Please design the hose connection for the condenser water on our benchtop vacuum pump. One sends water out through the rear panel and an identical one takes it back, so 4,000 pumps a year need 8,000.

The panel is painted steel, 1.5 mm thick, with a 10.4 mm hole for each connection. The part stands square to the panel. Outside, the user pushes on a hose of 8 mm bore by hand and pulls it off again, often with wet fingers. Inside, a rubber hose of 6 mm bore and 9 mm outside stays on for good, under a spring clamp 6 mm wide that never lets go.

At least 1 L/min must pass. The pump can put 1 bar behind it if the condenser hose is blocked. The water is at 5 to 30 °C and carries some dissolved solvent.

Two different hoses meet at a thin panel, so this is a double-ended nipple with a flange between. I turn it from free-cutting brass, which needs no mould. The inner barb has a wall of only 0.75 mm under a clamp that presses all the time; in plastic I would make it thicker, and the bore narrower.

The 4.5 mm bore runs straight through. At 1 L/min the water moves at 16.7 cm³/s ÷ 0.159 cm² = 1.05 m/s, which costs little pressure.

Outside, an 8 mm neck leads to a 9.5 mm bead that stretches the hose by 19%. At 1 bar about 0.1 × 71 mm² = 7 N tries to push the hose off. The tip tapers to 6.8 mm, so the hose starts easily.

The flange is 15 mm across and overlaps the hole by 2.3 mm all round. An M10×1 thread takes a thin nut inside. Its 1.5 mm relief lies within the panel's thickness, so the nut can run right up to the sheet. The flange has no flats: only the nut's grip stops it from turning.

The model, in CadQuery:

```python
"""Cooling barb."""

import cadquery as cq

HOSE = 6
BARB_L = 13
TOOTH = 4
PANEL_THREAD = 10
PANEL_STUD = 7
OLIVE = [(7.5, 0), (7.5, 1.5), (4, 1.5), (4, 7), (4.75, 8.5), (4.75, 11), (3.4, 14)]  # for hose of 8 mm bore


def turned(*outline):
    """A solid of revolution about Z, from (radius, z) corners."""
    return cq.Workplane("XZ").polyline(outline).close().revolve(360, (0, 0, 0), (0, 1, 0))


def barb(root, way, hose=HOSE, length=BARB_L):
    """The outline of a hose barb, from its root to its tip."""
    teeth = [p for s in range(1, length, TOOTH) for p in ((hose / 2, s), (hose / 2 + 0.5, s + 0.6))]
    return [(r, root + way * s) for r, s in [(hose / 2, 0), *teeth, (hose / 2, length)]]


def ring(bore, outside, high):
    return cq.Workplane("XY").circle(outside / 2).circle(bore / 2).extrude(high)


BARB_STUD = [*barb(-PANEL_STUD, -1)[::-1], (PANEL_THREAD / 2 - 0.7, -PANEL_STUD), (PANEL_THREAD / 2, 0.7 - PANEL_STUD), (PANEL_THREAD / 2, 0)]
BARB_RELIEF, BARB_BORE = (8.5, 1.5), 4.5

nipple = turned((BARB_BORE / 2, BARB_STUD[0][1]), *BARB_STUD, *OLIVE, (BARB_BORE / 2, OLIVE[-1][1]))
nipple = nipple.cut(ring(BARB_RELIEF[0], PANEL_THREAD + 1, -BARB_RELIEF[1]))

result = nipple
```
